In a small toy aircraft, a removable 4 g pouch cell slides in lengthwise under a flat circuit board, with a gap of 0.7 mm between them. This part stays on the board, keeps the soft cell from touching it and stops the cell from rattling, without hindering its change after every flight. From the board's centre the cell spans 8 mm to either side, 10 mm forward and 16 mm to the rear, where it enters, and its long edges are rounded by 1.5 mm, so its flat top reaches 6.5 mm to either side; 50,000 pads a year are needed, for dry use at 5 to 35 °C.

The gap needs something soft that stays put while the cell slides past. Self-adhesive foam does that with no fastener, and die cutting from strip suits a flat shape.

The foam is 1 mm thick, so the 0.7 mm gap squeezes it by 0.3 mm. That keeps a light pressure on the cell and takes up small differences in its thickness.

The pad measures 12 x 9 mm. Centred on the board, it lies 2 mm inside the cell's sides and well within its length, so it bears on the flat of the pouch. It covers only part of the cell, which keeps the drag low when the cell is changed. The corners have a 1 mm radius, since a sharp one would peel more easily as the cell rubs past.

CAD program (build123d, mm):

```python
"""Battery pad."""

from build123d import *

PAD_W = 12
PAD_L = 9
PAD_T = 1
PAD_ROUND = 1

with BuildPart() as part:
    with BuildSketch():
        RectangleRounded(PAD_W, PAD_L, PAD_ROUND)
    extrude(amount=PAD_T)

result = part.part
```
